- After a stator is wound, this part closes one slot toward the rotor and keeps the two coils in that slot apart. They belong to different phases of a 200 V supply.
- Distances are from the motor's axis, along the slot's middle. The slot's mouth is 2.4 mm wide. Behind it, the paper liner's lips end at 15.0 mm, where 3.48 mm is free between the liner's sides; the slot widens outward.
- The coils leave a parallel lane of 1.5 mm between them, from 16 mm out. The lined slot ends at 24.2 mm.
- The liner is 31.4 mm long, and the part should cover all of it.
- It is pushed in from one end by hand, then varnished.
- Heat: about 126 °C.
- 240,000 a year.

One T-shaped moulding does both jobs. Its bar is 3.4 mm wide and 1 mm thick. It rests on the liner's lips and covers the 2.4 mm mouth with 0.5 mm to spare on each side, so no wire can reach the rotor.

The web is 1 mm thick where it leaves the bar, which leaves 0.25 mm on each side in the coils' lane, enough to slide it in without scraping enamel. It reaches 9 mm from the bar's inner face, to 24 mm from the axis, and so parts the coils over their full depth. The bar is 31.4 mm long, like the liner, and so is the web at its root.

PA6 with 30 percent glass makes so thin a strip stiff enough to push, and bears the heat. The web stands upright in the mould with 0.6 degrees of draft. Rounded ends help it to find its way in.

The model, in FreeCAD:

```python
"""Slot wedge. Its bar shuts the slot's mouth behind the liner's lips, and its web parts the slot's two phases.

Its length lies along x. z = 0 is the bar's inner face, 15 mm from the motor's axis, and z runs outward.
"""

import math

import FreeCAD as App
import Part
from FreeCAD import Vector

SHEET = 0.5
SHEETS = 54
CORE_L = SHEET * SHEETS
WEDGE_W = 3.4
WEDGE_T = 1
WEDGE_H = 9
INSULATOR_T = 2.2
LINER_L = CORE_L + 2 * INSULATOR_T


def rounded_rectangle(length, width, radius, z):
    x, y = length / 2, width / 2
    cx, cy = x - radius, y - radius
    up = Vector(0, 0, 1)
    return Part.Wire([
        Part.makeLine(Vector(-cx, -y, z), Vector(cx, -y, z)),
        Part.makeCircle(radius, Vector(cx, -cy, z), up, 270, 360),
        Part.makeLine(Vector(x, -cy, z), Vector(x, cy, z)),
        Part.makeCircle(radius, Vector(cx, cy, z), up, 0, 90),
        Part.makeLine(Vector(cx, y, z), Vector(-cx, y, z)),
        Part.makeCircle(radius, Vector(-cx, cy, z), up, 90, 180),
        Part.makeLine(Vector(-x, cy, z), Vector(-x, -cy, z)),
        Part.makeCircle(radius, Vector(-cx, -cy, z), up, 180, 270),
    ])


bar = Part.Face(rounded_rectangle(LINER_L, WEDGE_W, 0.8, 0)).extrude(Vector(0, 0, WEDGE_T))

inset = (WEDGE_H - WEDGE_T) * math.tan(math.radians(0.6))
web = Part.makeLoft([
    rounded_rectangle(LINER_L, WEDGE_T, 0.4, WEDGE_T),
    rounded_rectangle(LINER_L - 2 * inset, WEDGE_T - 2 * inset, 0.4 - inset, WEDGE_H),
], True, True)

result = bar.fuse(web).removeSplitter()
Part.show(result)
```
